- First gear of a servo's reduction, fixed to the motor's shaft.
- Heights from the motor's face: plain steel shaft 1.5 mm across, ending at 2.7 with a 0.1 mm chamfer; pilot boss up to 1.0; roof of the surrounding well at 3.0.
- The well is 4.4 mm across, open toward the wheel.
- Mating wheel: tempered steel, 50 teeth, module 0.3, pressure angle 20°, profile shift −0.45, axis 9 mm away, teeth from 1.4 to 4.9.
- Ratio 5:1.
- 15,000 rpm; up to 13 mN m, both ways.
- Greased once, for life.
- We make 20,000 servos a year, with one in each.

A ratio of 5:1 on 9 mm centres gives 10 teeth at module 0.3. So few teeth would be undercut at 20°; a shift of +0.45 prevents that and matches the wheel's −0.45. It also makes the teeth pointed, so 0.04 mm comes off the tip diameter, to 3.83 mm, which leaves them a land.

Phosphor bronze runs well on a steel wheel with little grease, and the load is small: 13 / 1.5 = 8.7 N. The piece is turned from hard-drawn bar, bored and hobbed right through.

It is 1.5 mm long and ends level with the shaft, 0.3 mm under the roof, with 1.3 mm of the wheel's teeth in mesh. The bore is 0.02 mm tight. The chamfers on the bore's mouth and the shaft's end leave 1.3 mm of length to grip, or 6.13 mm². Even at 50 MPa of grip and a friction of 0.1, the fit holds 6.13 × 50 × 0.1 × 0.75 = 23 mN m, 1.8 times the need.

CAD program (CadQuery, mm):

```python
"""Motor pinion. Its lower end lies on z = 0, which is 1.2 mm above the motor's face."""

import math
import cadquery as cq

PRESSURE_ANGLE = 20
MOTOR_PINION = (0.3, 10, 0.45, 0.02)  # module, teeth, shift, backlash
GEAR_EDGE = 0.1


def tip_d(gear):
    module, teeth, shift, _ = gear
    return module * (teeth + 2 + 2 * shift)


MOTOR_SHAFT_D = 1.5
MOTOR_PINION_PRESS = 0.02
MOTOR_PINION_L = 1.5
MOTOR_TIP_CUT = 0.04  # off the pinion's diameter, to leave its teeth a land


def teeth_outline(gear, tip):
    """Involute teeth up to the diameter tip; one tooth lies on +x."""
    module, teeth, shift, backlash = gear
    pressure = math.radians(PRESSURE_ANGLE)
    pitch_r = module * teeth / 2
    base_r = pitch_r * math.cos(pressure)
    root_r = pitch_r - module * (1.25 - shift)
    tooth = module * (math.pi / 2 + 2 * shift * math.tan(pressure)) - backlash

    def flank(r, middle, side):
        roll = math.acos(min(base_r / r, 1))
        half = tooth / 2 / pitch_r + math.tan(pressure) - pressure - math.tan(roll) + roll
        return r * math.cos(middle + side * half), r * math.sin(middle + side * half)

    step = 2 * math.pi / teeth
    radii = (root_r, (root_r + tip / 2) / 2, tip / 2)
    outline = cq.Workplane("XY")
    for k in range(teeth):
        rising = [flank(r, k * step, -1) for r in radii]
        falling = [flank(r, k * step, 1) for r in reversed(radii)]
        crest = (tip / 2 * math.cos(k * step), tip / 2 * math.sin(k * step))
        outline = outline.lineTo(*rising[0]) if k else outline.moveTo(*rising[0])
        outline = (
            outline.threePointArc(rising[1], rising[2])
            .threePointArc(crest, falling[0])
            .threePointArc(falling[1], falling[2])
        )
    return outline.close()


def turned(*points):
    """A round piece about z, from the (diameter, z) corners of its half section."""
    return (
        cq.Workplane("XZ")
        .polyline([(d / 2, z) for d, z in points])
        .close()
        .revolve(360, (0, 0), (0, 1))
    )


def motor_pinion_section():
    tip, e = tip_d(MOTOR_PINION) - MOTOR_TIP_CUT, GEAR_EDGE
    return [(tip - 2 * e, 0), (tip, e), (tip, MOTOR_PINION_L - 2 * e), (tip - 4 * e, MOTOR_PINION_L)]


bore = MOTOR_SHAFT_D - MOTOR_PINION_PRESS
blank = turned(
    *motor_pinion_section(),
    (bore, MOTOR_PINION_L),
    (bore, GEAR_EDGE),
    (bore + 2 * GEAR_EDGE, 0),  # lead-in at the lower end
)
teeth = teeth_outline(MOTOR_PINION, tip_d(MOTOR_PINION) + 0.02).extrude(MOTOR_PINION_L)

result = blank.intersect(teeth)
```
